Each suspension arm of a tracked robot swings between two aluminium side plates and needs a fixed stop at both ends of its travel. The plates are 6 thick and stand 29 apart, each with an 8.3 mm hole for this part. They are bolted together elsewhere. The arm is 25 thick and has a curved slot 10.4 wide, 30 from its pivot, in which the stop lies. When a wheel hits hard, about 1,000 N acts on the arm 66 from the pivot, which makes 2,200 N on the stop. It lies in mud and water, and nothing may stand out beyond the plates. With twelve arms on each robot, 720 are needed a year.

Since the plates are bolted together anyway, they can hold the pin captive, and it needs no thread or clip. Its middle is 10 thick and 29 long. The ends are turned down to 8, and their shoulders keep the pin from moving sideways. Each end stops 0.5 inside the plate's outer face.

I take bright 10 mm bar in 303 stainless. The middle keeps its drawn surface, so only the ends are turned, which suits 720 a year, and 303 cuts easily.

The load is shared by two ends: 1,100 N over 50 mm² is 22 MPa in shear. In the middle the pin bends with about 12.4 N m, or 126 MPa. That is the higher stress, and a reason not to carry the 8 mm diameter right through.

The part in CadQuery (millimetres):

```python
"""Stop pin."""

import cadquery as cq

STOP_D = 10
PLATE_T, PLATE_GAP = 6, 29


def trunnion_pin(d, end_d):
    """A pin that the two side plates shut in."""
    end = PLATE_GAP / 2 + PLATE_T - 0.5
    return (
        cq.Workplane("XY")
        .cylinder(2 * end, end_d / 2)
        .faces("<Z or >Z")
        .edges()
        .chamfer(0.5)
        .union(cq.Workplane("XY").cylinder(PLATE_GAP, d / 2))
    )


result = trunnion_pin(STOP_D, 8)
```
